Hoses on a cutting machine hang from an overhead track, which three upright posts hold clear behind them. This piece joins one post to the track. The post is a steel tube, 40 mm outside, whose top is level with the top of the track. The track is 34 mm wide and hangs from an M8 eye bolt with a 20 mm collar, 84 mm behind the post's axis. The worst-placed post takes 100 N there, and a tilting couple of 4 N m from gas fittings mounted behind the track. At three a machine the need is 180 a year, for a dusty indoor shop.

Post and track end at one level, so a flat plate laid across both is enough, with no bend or gusset. It is mild steel S235, 5 mm thick, 50 mm wide and 127 mm long, laser-cut, and zinc-plated after it has been welded to the post.

The highest stress is where the plate leaves the tube, 64 mm from the bolt: (100 x 64 + 4,000) / (50 x 5² / 6) = 50 MPa, about a fifth of the yield strength.

The plate stands 5 mm beyond the tube at both sides and in front. That gives a ledge for a fillet weld all round, and the plate closes the tube's top against dust. At the other end it runs 18 mm past the centre of the 9 mm bolt hole, so the eye bolt's collar rests fully on metal. The corners have a 12 mm radius.

CAD program (CadQuery, mm):

```python
"""Post arm."""

import cadquery as cq

CLEAR = {3: 3.4, 4: 4.5, 5: 5.5, 6: 6.6, 8: 9, 10: 11, 12: 13.5, 16: 17.5}  # clearance holes, ISO 273
POST_Y = 56
POST_D = 40
POST_ARM_T = 5
FESTOON_Y = 140

width = POST_D + 10
y_min, y_max = -POST_D / 2 - 5, FESTOON_Y - POST_Y + 18

arm = (
    cq.Workplane("XY")
    .center(0, (y_min + y_max) / 2)
    .rect(width, y_max - y_min)
    .extrude(POST_ARM_T)
    .edges("|Z")
    .fillet(12)
)
arm = arm.cut(
    cq.Workplane("XY")
    .center(0, FESTOON_Y - POST_Y)
    .circle(CLEAR[8] / 2)
    .extrude(POST_ARM_T)
)

result = arm
```
